This is the frame of a pair of locking pliers; everything else hangs on it. Datum: the moving jaw's pivot, x rearward, y towards the palm.

- Fixed jaw: 7 mm tang, 6.2 mm rivets at (-14.5, 12.5) and (15.5, 8).
- Moving jaw: 6.8 mm plate on a stepped pin at the datum, 6.5 mm journal, 5.5 mm tenon.
- Toggle link: 4 mm thick. Its round tail, radius 5.5, slides at y = 5.2 from x = 87 to 118 and hangs out below. A peg stands 2.4 mm off one face and must keep the tail in.
- Screw: M10 x 1.5 on y = 3.5, 10 mm engaged, ending at x = 145.5.
- Spring: hooks on near (69, 10), pulls 20 N.

The tail pushes 8.5 kN back and 3.5 kN up. The pivot carries 13.5 kN. Keep within 20 mm thickness and above y = -13 from x = 26 to 52, where the other handle closes. Damp, oily use; 200,000 a year, cheaply.

The frame must be hollow, strong and cheap, so I fold it from 2 mm 16MnCr5 sheet. It is pressed to a channel, closed in a second die, welded, tapped and then case-hardened, because the link's tail presses on the spine with 3.5 kN.

In front, the cheeks are 11 mm over and 7 mm inside, to fit the tang. The channel widens to 15 mm at the tail's track. There the walls lean in at 30° and leave a 4.6 mm slot: the 4 mm link passes, but its peg can't. The lean grows gradually up to x = 88, so the loaded lower edges have no kink.

The rear necks down to a 12.5 mm barrel. Beside the thread its section is about 44 mm², so 8.5 kN gives about 190 MPa. A weld bead closes the seam below.

A 3 mm wide tab, lanced from the spine and bent down 50°, takes the spring. The pivot hole is 6.7 mm in one cheek and 5.5 mm in the other, so the pin's shoulder seats on the second.

The part in CadQuery (millimetres):

```python
"""Fixed handle."""

import math
import cadquery as cq

A = (0, 0)  # moving jaw in the fixed handle
TANG_RIVETS = [(-14.5, 12.5), (15.5, 8)]
TANG_RIVET = (6.2, 9, 2.2)  # soft, and swelled until it fills the holes of tang and cheeks
RIVET = (5.5, 9, 2.2)
TANG_HOLE = TANG_RIVET[0]
TENON_HOLE = RIVET[0]
HOLE = 6.7
THREAD = 10
AXIS_Y = 3.5
SHEET, FRONT_W = 2, 11
TUBE_W, BARREL_D, BARREL_FROM, BARREL_TO = 15, 12.5, 135.5, 145.5
LEAN, LIPS_FROM, LIPS_TO = 30, 88, 125  # the walls lean in as the channel widens, so that their loaded edges run into the lips without a kink
SLOT_W, SLOT_END_R = 4.6, 0.4
BEAD_W, BEAD_H, BEAD_Y = 5, 1.4, -2.4  # the weld that shuts the barrel's seam
FIXED_FORM = [
    *[(x, -26, y, FRONT_W / 2, 5, -21, 3) for x, y in [(-30, 24.6), (-18, 24.1), (-3, 22.5), (12, 20.2), (27, 17.8)]],
    (42, -14, 15.9, 5.7, 5.2, -9, 3), (57, -11, 14.4, 6.1, 5.6, -5.1, 3), (66, -9, 13.6, 6.5, 6, -3.4, 3),
    *[(x, -7.2, 13, TUBE_W / 2, 7.2, 1, 3) for x in (LIPS_FROM, LIPS_TO)],
    *[(x, AXIS_Y - BARREL_D / 2, AXIS_Y + BARREL_D / 2, BARREL_D / 2, 6.1, 1.8, 6.1) for x in (BARREL_FROM, 149)]]
FIXED_SIDE = [(-27.2, 28, 0), (-25, 8.5, 50), (-13.5, -16, 14), (58, -4.5, 250), (BARREL_TO, -4.5, 0), (BARREL_TO, 28, 0)]
SLOT_PLAN = [(70, SLOT_W / 2, 0), (127, SLOT_W / 2, 8), (BARREL_FROM, SLOT_END_R, SLOT_END_R)]
TAB_AT, TAB_W, TAB_L, TAB_ANGLE = (64, 13.8), 3, 9, 50  # lanced from the spine for the spring
THROUGH = 60


def outline(sketch, corners):
    """A closed polyline on a workplane, each corner (x, y, r) rounded to its own radius."""
    points = [cq.Vector(x, y) for x, y, _ in corners]
    for i, (corner, (_, _, r)) in enumerate(zip(points, corners)):
        back = (points[i - 1] - corner).normalized()
        ahead = (points[(i + 1) % len(points)] - corner).normalized()
        half_angle = back.getAngle(ahead) / 2
        reach = r / math.tan(half_angle)
        start, end = corner + back * reach, corner + ahead * reach
        sketch = sketch.lineTo(start.x, start.y) if i else sketch.moveTo(start.x, start.y)
        if r:
            middle = corner + (back + ahead).normalized() * (r / math.sin(half_angle) - r)
            sketch = sketch.threePointArc((middle.x, middle.y), (end.x, end.y))
    return sketch.close()


def whole(half):
    return [*half, *[(x, -y, r) for x, y, r in reversed(half)]]


def holes(places, d):
    return cq.Workplane("XY").pushPoints(places).circle(d / 2).extrude(THROUGH / 2, both=True)


def pivot_holes(places):
    """The journal passes the upper cheek, and its shoulder seats on the lower one."""
    journals = cq.Workplane("XY").pushPoints(places).circle(HOLE / 2).extrude(FRONT_W)
    return holes(places, TENON_HOLE).union(journals)


def spans(rows):
    """Six sections from each given one to the next, on curves that run on smoothly and never overshoot."""
    rates = [[(v - u) / (b[0] - a[0]) for u, v in zip(a, b)] for a, b in zip(rows, rows[1:])]
    slopes = [rates[0], *([2 * p * q / (p + q) if p * q > 0 else 0 for p, q in zip(a, b)] for a, b in zip(rates, rates[1:])), rates[-1]]
    for a, b, p, q in zip(rows, rows[1:], slopes, slopes[1:]):
        yield [[u + (v - u) * t * t * (3 - 2 * t) + (b[0] - a[0]) * t * (1 - t) * (m * (1 - t) - n * t) for u, v, m, n in zip(a, b, p, q)]
               for t in (k / 5 for k in range(6))]


def leaning_section(x, low, high, half, radius, knee, foot_radius, wall):
    lean = math.radians(LEAN)
    low, high, half, knee = low + wall, high - wall, half - wall, knee + wall * math.tan(lean / 2)
    foot = half - (knee - low) * math.tan(lean)
    corners = [(high, half, radius - wall), (knee, half, radius - wall), (low, foot, foot_radius - wall)]
    return outline(cq.Workplane("YZ", origin=(x, 0, 0)), whole(corners)).val()


def form(rows, wall=0):
    """The solid inside a form's outer face or, with a wall, inside its inner face."""
    lofts = [cq.Solid.makeLoft([leaning_section(*row, wall) for row in span]) for span in spans(rows)]
    return cq.Workplane(obj=lofts[0].fuse(*lofts[1:]).clean())


def channel(rows, wall, side):
    """Sheet pressed to a form, and trimmed to its side outline."""
    trim = outline(cq.Workplane("XY"), side).extrude(THROUGH, both=True)
    return form(rows).cut(form(rows, wall)).intersect(trim)


bead = (
    cq.Workplane("YZ", origin=(BARREL_FROM, BEAD_Y, 0))
    .rect(BEAD_H, BEAD_W)
    .extrude(BARREL_TO - BARREL_FROM)
    .edges("|X")
    .fillet(BEAD_H / 3)
)
slot = outline(cq.Workplane("XZ", origin=(0, AXIS_Y, 0)), whole(SLOT_PLAN)).extrude(THROUGH)
bore = (
    cq.Workplane("YZ", origin=(BARREL_TO, AXIS_Y, 0))
    .circle(THREAD / 2)
    .extrude(2 * (BARREL_FROM - BARREL_TO))
)
window = cq.Workplane("XY", origin=(*TAB_AT, 0)).box(TAB_L, 4 * SHEET, TAB_W, centered=(False, True, True))
tab = (
    cq.Workplane("XY")
    .box(TAB_L, SHEET, TAB_W, centered=(False, False, True))
    .translate((0, -SHEET, 0))
    .rotate((0, 0, 0), (0, 0, 1), -TAB_ANGLE)
    .translate((*TAB_AT, 0))
)

handle = (
    channel(FIXED_FORM, SHEET, FIXED_SIDE)
    .union(bead)
    .cut(slot)
    .cut(bore)
    .cut(window)
    .union(tab)
    .cut(holes(TANG_RIVETS, TANG_HOLE))
    .cut(pivot_holes([A]))
)

result = handle
```
